- Lower cross member of a field robot's frame. It carries the pivots of one axle's two suspension arms.
- Datum: middle of the member, x across the robot.
- Two pivot brackets, 40 wide and 30 high, stand on its outer face at x = ±120. Their pivot eyes lie 30 mm out from that face, level with the member's middle.
- On the inner face, 30 mm square side members butt at x = ±137. On the top face, posts of the same section stand at x = ±137.
- Flat side panels cover the frame at x = ±152.
- Worst load at each eye: 1,100 N fore and aft from a kerb, 400 N vertical.
- Outdoors, wet and muddy; coated with the frame.
- 40 a year.

The pivots sit only 17 mm inboard of the posts and side members, so bending is small: 1,100 N x 17 mm on a 30 x 30 x 3 tube gives about 8 MPa. The vertical load acts 45 mm from the tube's middle and twists it with 18 Nm, about 4 MPa in a closed section. An open channel would be far softer in that twist.

Mild steel square tube matches the 30 mm members that butt on it and gives each bracket a flat face to weld to. I saw it to 304 mm, so that its ends are flush with the side panels at ±152. The panels then cover the open ends, and water could stand inside. One 3.4 mm hole in the middle of the underside drains it. There is no other machining.

The part in CadQuery (millimetres):

```python
"""Pivot tube."""

import cadquery as cq

TUBE, TUBE_WALL, TUBE_R = 30, 3, 4
FRAME_X = 152
VENT_D = 3.4


def box_tube(size, length):
    outer = cq.Workplane("YZ").rect(size, size).extrude(length / 2, both=True).edges("|X").fillet(TUBE_R)
    bore = size - 2 * TUBE_WALL
    inner = (
        cq.Workplane("YZ")
        .rect(bore, bore)
        .extrude(length / 2, both=True)
        .edges("|X")
        .fillet(TUBE_R - TUBE_WALL)
    )
    return outer.cut(inner)


length = 2 * FRAME_X

vent = cq.Workplane("XY", origin=(0, 0, -TUBE / 2)).circle(VENT_D / 2).extrude(TUBE / 2)
tube = box_tube(TUBE, length).cut(vent)

result = tube
```
